- Carries the electronics of a mobile robot above its battery.
- Datum: the robot's middle; x to the right as seen from the front, y to the rear. Left and right below are meant the same way.
- Supports: hexagon posts, 14 mm across flats, below and above it at (±62, -112) and (±140, 140), joined by M6 studs. Deck load passes through.
- To carry: motor driver 150 × 97 mm, holes 140 × 60; computer 110 × 142 mm, holes 90 × 132, giving off 15 W; boards of 160 × 86 and 90 × 64 mm, which need air underneath. About 1.5 kg in all.
- Passing through: a 32 mm pipe at (78, 135), and motor leads with 23 mm plugs near (±55, 45).
- Front limit: a V-shaped wall at 45°, its rear face on y = |x| - 193.4.
- Other limits: side walls at x = ±178, rear panel at y = 268. The side walls are lowered over the fitted shelf, and their foot tabs reach in to x = ±157. Cables rise behind the computer, left of the middle.
- Everything is fitted from above, on the bench.

The computer gives off 15 W, so its support should spread heat. That favours 2 mm aluminium 5052, which also folds without cracking. It is laser cut, and needs no coating indoors.

The main area is 310 mm wide, with 14 mm lips folded up left and right. A tail on the right runs back to y = 254 and carries the larger board; its rear edge has the third lip. The left rear stays open for the rising cables. The front narrows from 302 to 132 mm and clears the V-shaped wall by 2.4 mm.

Four 6.6 mm holes take the post studs, so the shelf is clamped between lower and upper posts. Eight holes take pressed-in M4 nuts for driver and computer, and nine take standoffs for the boards; all screws then go in from above. The pipe gets a 33 mm hole. Two 30 mm holes take grommets that pass the motor plugs.

The part in build123d (millimetres):

```python
"""Shelf."""

from build123d import *

SIDES = (-1, 1)


def both_sides(*spots):
    """The spots, and their mirror images across the robot's middle plane."""
    return [(s * x, y) for s in SIDES for x, y in spots]


def corners(x, y, about=(0, 0)):
    """Four spots, x and y to each side of a middle."""
    return [(about[0] + sx * x, about[1] + sy * y) for sx in SIDES for sy in SIDES]


CLEAR = {3: 3.4, 4: 4.5, 5: 5.5, 6: 6.6}  # clearance holes
CLINCH = {4: (5.4, 7.9, 2), 5: (6.4, 8.7, 2), 6: (8.7, 11, 4)}  # hole, body across, body high
STANDOFF_D = 4.2
GROMMET = (30, 24, 37, 2.2)
POSTS = both_sides((62, -112), (140, 140))
SHELF_T = 2
SHELF_HALF, SHELF_FRONT, SHELF_WAIST, SHELF_REAR, SHELF_LIP = 155, -124, -35, 207, 14
SHELF_TAIL_X, SHELF_TAIL = -16, 254  # the tail carries the power board; the cables rise to the left of it
SHELF_GROMMETS = both_sides((54, 42))
DRIVER_AT = (0, -48)
DRIVER_SCREWS = corners(70, 30)
COMPUTER_AT = (-70, 132)
COMPUTER_SCREWS = corners(45, 66)
POWER_AT = (68, 203)
POWER_BOARD = (160, 86)
POWER_MIDDLE_HOLE = (-8, 7)  # a fifth standoff, among the fuses
MOTION_AT = (115, 35)
MOTION_BOARD = (90, 64)
BOARD_EDGE = 5  # screw holes from a board's edges
DOWNPIPE_AT = (78, 135)
DOWNPIPE_D = 32


def bent(points, t, radius=None):
    """Section of a bent sheet. The points run along one face, and the metal lies to their left."""
    radius = radius or t
    line = [Vector(*p) for p in points]
    ways = [(b - a).normalized() for a, b in zip(line, line[1:])]
    lefts = [Vector(-w.Y, w.X) for w in ways]
    mitres = [lefts[0], *((a + b) / (1 + a.dot(b)) for a, b in zip(lefts, lefts[1:])), lefts[-1]]
    other = [p + m * t for p, m in zip(line, mitres)]
    with BuildSketch() as section:
        Polygon(*line, *other[::-1], align=None)
        for k in range(1, len(line) - 1):
            outer, inner = (line[k], other[k]) if ways[k - 1].cross(ways[k]).Z > 0 else (other[k], line[k])
            fillet(section.vertices().sort_by_distance(inner)[0], radius)
            fillet(section.vertices().sort_by_distance(outer)[0], radius + t)
    return section.sketch


def fold(plane, points, t, start, end, radius=None):
    """Adds a bent sheet that runs from start to end along the plane's normal."""
    extrude(plane.offset(start) * bent(points, t, radius), amount=end - start, dir=plane.z_dir)


def holes(plane, spots, d, reach=1000):
    with BuildSketch(plane) as sketch:
        with Locations(*spots):
            Circle(d / 2)
    extrude(sketch.sketch, amount=reach, both=True, mode=Mode.SUBTRACT)


def board_holes(size, about=(0, 0)):
    return corners(size[0] / 2 - BOARD_EDGE, size[1] / 2 - BOARD_EDGE, about)


def shifted(spots, by):
    return [(x + by[0], y + by[1]) for x, y in spots]


FRONT_VIEW = Plane.XZ  # x and z; its normal is -y
SIDE_VIEW = Plane.YZ  # y and z; its normal is +x
MOTION_HOLES = board_holes(MOTION_BOARD[::-1], MOTION_AT)
POWER_HOLES = [*board_holes(POWER_BOARD), POWER_MIDDLE_HOLE]
SHELF_NUTS = shifted(DRIVER_SCREWS, DRIVER_AT) + shifted(COMPUTER_SCREWS, COMPUTER_AT)

nose = SHELF_HALF - (SHELF_WAIST - SHELF_FRONT)
flat = SHELF_HALF - 2 * SHELF_T
with BuildPart() as shelf:
    fold(FRONT_VIEW, [(-SHELF_HALF, SHELF_LIP), (-SHELF_HALF, 0), (SHELF_HALF, 0), (SHELF_HALF, SHELF_LIP)], SHELF_T, -SHELF_REAR, -SHELF_WAIST)
    fold(FRONT_VIEW, [(SHELF_TAIL_X, 0), (SHELF_HALF, 0), (SHELF_HALF, SHELF_LIP)], SHELF_T, 3 * SHELF_T - SHELF_TAIL, -SHELF_REAR)
    fold(SIDE_VIEW, [(SHELF_REAR, 0), (SHELF_TAIL, 0), (SHELF_TAIL, SHELF_LIP)], SHELF_T, SHELF_TAIL_X, flat - SHELF_T)
    with BuildSketch():
        Polygon((-flat, SHELF_WAIST), (-nose, SHELF_FRONT), (nose, SHELF_FRONT), (flat, SHELF_WAIST), align=None)
    extrude(amount=SHELF_T)
    holes(Plane.XY, SHELF_GROMMETS, GROMMET[0])
    holes(Plane.XY, [DOWNPIPE_AT], DOWNPIPE_D + 1)
    holes(Plane.XY, POSTS, CLEAR[6])
    holes(Plane.XY, SHELF_NUTS, CLINCH[4][0])
    holes(Plane.XY, MOTION_HOLES + shifted(POWER_HOLES, POWER_AT), STANDOFF_D)

result = shelf.part
```
